A toy robot's head needs an aerial that crowns it, survives being flicked by a finger and leaves no sharp end within reach. From the head's foot, the sides stand 25 mm apart and the roof's highest point is 28.7 up; each side wall, 0.22 thick, has a hole 0.5 wide and 1.2 high, centred 17.3 up and 0.3 ahead of the seam, behind which the back half stands out by 0.27. Round ears of 9.4 mm, centred 15 up and notched 1.2 wide at the top, later cover both holes. The yearly need is 50,000.

Something that gets flicked should give way and return, so the aerial is one length of 0.4 mm spring steel wire, bent and coiled, then blackened. The coil has 19.5 turns, is 7 mm across and 23.4 mm long, and lies across the head about 0.2 mm above the roof.

From each end a leg runs down the side wall, just in front of the back half's rim. It passes the ear's notch and turns in through the hole with a hook 2.2 mm long. The legs spring into place, so nothing else fastens them, and the ears hide the bends while the cut ends lie inside the head.

The shape is the same after half a turn about the vertical, so it can't be put in the wrong way round.

CAD program (CadQuery, mm):

```python
"""Antenna. The head looks toward -y; z = 0 is its foot, and y = 0 runs through the two holes, 0.3 ahead of the seam."""

import math
import cadquery as cq

HEAD_W = 25
ANTENNA_WIRE, COIL_D, COIL_L, COIL_TURNS, COIL_Z = 0.4, 7, 23.4, 19.5, 32.4
ANTENNA_KNEE = 24.6
ANTENNA_R = 1.2
HOOK_Z = 17
HOOK_L = 2.2
HOOK_R = 0.6
ANTENNA_X = (HEAD_W + ANTENNA_WIRE) / 2
COIL_R, COIL_PITCH = (COIL_D - ANTENNA_WIRE) / 2, COIL_L / COIL_TURNS


def antenna_leg():
    """Corners of the right leg, from its hook up to the coil; the left one is the same turned half round."""
    climb = cq.Vector(COIL_PITCH, 0, 2 * math.pi * COIL_R).normalized()
    coil = cq.Vector(-COIL_L / 2, COIL_R, COIL_Z)
    return [
        cq.Vector(HOOK_L - ANTENNA_X, 0, HOOK_Z),
        cq.Vector(-ANTENNA_X, 0, HOOK_Z),
        cq.Vector(-ANTENNA_X, 0, ANTENNA_KNEE),
        coil - climb * 1.2,
        coil,
    ]


corners = antenna_leg()
leg = []
at = corners[0]
for before, corner, after, radius in zip(corners, corners[1:], corners[2:], (HOOK_R, ANTENNA_R, ANTENNA_R)):
    way_in, way_out = (corner - before).normalized(), (after - corner).normalized()
    reach = radius * math.tan(way_in.getAngle(way_out) / 2)
    bend = corner - way_in * reach
    leg.append(cq.Edge.makeLine(at, bend))
    at = corner + way_out * reach
    leg.append(cq.Edge.makeTangentArc(bend, way_in, at))
leg.append(cq.Edge.makeLine(at, corners[-1]))

coil_start = cq.Plane(origin=(-COIL_L / 2, 0, COIL_Z), xDir=(0, 1, 0), normal=(1, 0, 0))
half_turn = cq.Wire.makeHelix(COIL_PITCH, COIL_PITCH / 2, COIL_R).Edges()[0].moved(coil_start.location)
coil = [
    half_turn.rotate(cq.Vector(0, 0, COIL_Z), cq.Vector(1, 0, COIL_Z), 180 * k).translate(
        cq.Vector(k * COIL_PITCH / 2, 0, 0)
    )
    for k in range(round(2 * COIL_TURNS))
]
other_leg = [e.rotate(cq.Vector(0, 0, 0), cq.Vector(0, 0, 1), 180) for e in leg]
path = cq.Wire.assembleEdges([*leg, *coil, *other_leg])

result = (
    cq.Workplane("YZ", origin=corners[0].toTuple())
    .circle(ANTENNA_WIRE / 2)
    .sweep(path, transition="transformed", clean=False)
)
```
